The drone's front camera needs a housing on the nose of its plastic cover, 300 a year.

Put the datum at the centre of the camera's back. The camera is a slot shape, 80 x 25 mm and 11 mm deep, with a lens in the middle that stands 5.5 mm further out and a lamp at each side. It has two M3 threads in its back, 6 mm deep, 26 mm left and right of centre. Its lead leaves at the centre.

The cover is 1.9 mm thick and flat here, with a 10 mm hole for the lead and 3.4 mm holes in line with the threads. M3 x 10 screws come from inside. The flat area reaches 50 mm to each side, 20 mm up and 35 mm down.

Keep twigs off the camera's edges without shading the lens. Sun, pesticide and a daily hosing.

ASA keeps its colour and toughness in sunlight. At 300 a year a mould is hard to justify, so the bezel is milled from plate, with its pocket open to the front.

It is a slot shape of 92 x 38 mm, 16 mm deep, with a 3 mm radius on the front edge. The pocket is 80.4 x 25.4 mm, 0.2 mm larger all round than the camera. Its rim stands 2 mm proud of the camera's face, so at the edges a twig meets plastic first. The lens still stands 3.5 mm beyond the rim and sees past it.

The floor is 3 mm. With the cover's 1.9 mm, an M3 x 10 screw has 5.1 mm left for the camera's 6 mm threads. The same two screws therefore hold camera and bezel, and none shows outside. A 10 mm hole continues the cover's lead hole.

A chin, 10 mm deep and tapering downward, reaches 5 mm below the slot shape.

Left dry, the joints would let the hose's water into the cover: it would creep through the 0.2 mm gap round the camera, and behind the bezel, to the lead hole and the screw holes. Both joints are therefore sealed with a closed 2 mm bead of neutral-cure silicone round all three holes, one on the pocket's floor and one on the bezel's back, laid near the edge before the screws are tightened. Whoever changes the camera cleans off the old silicone and lays new beads.

CAD program (CadQuery, mm):

```python
"""Camera bezel. The origin is the centre of its back, on the cover, 3 mm behind the camera's back; y points up and z out of the cover."""

import cadquery as cq

CLEAR = {3: 3.4, 4: 4.5, 5: 5.5, 6: 6.6}  # ISO 273 clearance holes
BEZEL = (92, 38, 16)
BEZEL_FLOOR = 3  # sealed on both faces by a bead of silicone round the three holes
BEZEL_EDGE = 3
CAMERA = (80, 25, 11)
BEZEL_CHIN = (27, 21, 5, 10)  # half its width 5 mm inside the slot shape and at its lower edge, its drop, its thickness
CAMERA_SCREW_X, CAMERA_LEAD_HOLE = 26, 10

bezel = (
    cq.Workplane("XY")
    .slot2D(*BEZEL[:2])
    .extrude(BEZEL[2])
    .faces(">Z")
    .edges()
    .fillet(BEZEL_EDGE)
)

root, edge, drop, thick = BEZEL_CHIN
chin = (
    cq.Workplane("XY", origin=(0, -BEZEL[1] / 2, 0))
    .polyline([(-edge, -drop), (edge, -drop), (root, drop), (-root, drop)])
    .close()
    .extrude(thick)
    .union(cq.Workplane("XY").slot2D(*BEZEL[:2]).extrude(thick))
    .edges("|Z")
    .filter(lambda e: e.Center().y < 0 and edge + 0.5 < abs(e.Center().x) < root - 0.5)
    .fillet(BEZEL_EDGE + 0.2)
)

pocket = (
    cq.Workplane("XY", origin=(0, 0, BEZEL_FLOOR))
    .slot2D(CAMERA[0] + 0.4, CAMERA[1] + 0.4)
    .extrude(BEZEL[2])
)
lead_hole = cq.Workplane("XY").circle(CAMERA_LEAD_HOLE / 2).extrude(BEZEL_FLOOR)
screw_holes = (
    cq.Workplane("XY")
    .pushPoints([(-CAMERA_SCREW_X, 0), (CAMERA_SCREW_X, 0)])
    .circle(CLEAR[3] / 2)
    .extrude(BEZEL_FLOOR)
)

result = bezel.union(chin).cut(pocket).cut(lead_hole).cut(screw_holes)
```
